This stub shaft carries 160 Nm from an overhung crank into the rotor of a hand-worked switch. Distances count from the inner face of the frame's upright. Inside, a 45 mm long rotor block begins at 15.5, with a cross pin at 38; the next obstacle is at 63. A bush runs from 4 inside to 8 outside. Outside follow a cam's hub, pinned at 31, and the crank's sleeve, which starts at 64 and is pinned at 89. All bores are 30 mm and all pins 8 mm. The first two pins are horizontal; the crank's is turned 80 degrees from them, clockwise as seen from the crank's end. The drive rod pulls on the crank with up to 2.1 kN, 169 outside. One is needed per switch, 1,000 a year.

Bending governs here, because the rod pulls far outside the bush. At the bush's outer end, 2.1 kN x 161 mm gives 340 Nm, or 130 MPa in a 29.8 mm shaft. The cam's pin hole is worse. There the moment is 290 Nm, and an 8 mm hole can take away almost half the section's strength, which leaves about 205 MPa before the notch effect. Mild steel has no margin for that. I use 42CrMo4 bar, bought quenched and tempered, which yields above 600 MPa.

The shaft is turned to 29.8 mm, so that all the play comes off the shaft and every bore that carries it stays a plain 30. It is 180 mm long: it ends 21 mm past the rotor's pin and 32 past the crank's. Both ends have a 1 mm chamfer, to enter the bush and the block. The three cross holes are drilled in a jig, the outer one at 80 degrees.

The part in build123d (millimetres):

```python
"""Drive shaft, along z from its inner end, which lies 59 mm inside the upright's inner face.

The constants count from the middle of the switch, 350 mm inside that face.
"""

from math import cos, radians, sin
from build123d import *

FRAME_Y = 350
FRAME_T = 4
WEB_Y = FRAME_Y + FRAME_T
BORE = 30
SHAFT_D, SHAFT_CHAMFER = BORE - 0.2, 1
STUB_Y = 291
MAIN_END = 471
BUSH_L = 4
HUB_L = 26
PIN_D = 8
SHIM_T = 1
DISC_T = 10
THRUST_Y = FRAME_Y - BUSH_L - 0.5  # end play against the bushes
ROTOR_Y = THRUST_Y - SHIM_T - DISC_T
BLOCK_L = 45
BLOCK_Y = ROTOR_Y - BLOCK_L / 2
CAM_T = 8
STOP_BLOCK = (16, 20, 10)
CAM_Y = WEB_Y + STOP_BLOCK[1] / 2
MAIN_SLEEVE_Y = 414
SLEEVE_PIN = 25
MAIN_CRANK = 80
BASE = (Align.CENTER, Align.CENTER, Align.MIN)


def spoke(r, angle):
    return Vector(r * cos(radians(angle)), r * sin(radians(angle)))


CAM_PIN = (CAM_T + HUB_L) / 2
DRIVE_SHAFT = (STUB_Y, MAIN_END, [(BLOCK_Y, 0, PIN_D), (CAM_Y + CAM_PIN, 0, PIN_D),
                                  (MAIN_SLEEVE_Y + SLEEVE_PIN, -MAIN_CRANK, PIN_D)])


def shaft(start, end, holes):
    with BuildPart() as bar:
        Cylinder(SHAFT_D / 2, end - start, align=BASE)
        chamfer(bar.edges().filter_by(GeomType.CIRCLE), SHAFT_CHAMFER)
        for y, angle, d in holes:
            with Locations(Plane((0, 0, y - start), z_dir=spoke(1, angle))):
                Hole(d / 2, BORE)
    return bar.part


result = shaft(*DRIVE_SHAFT)
```
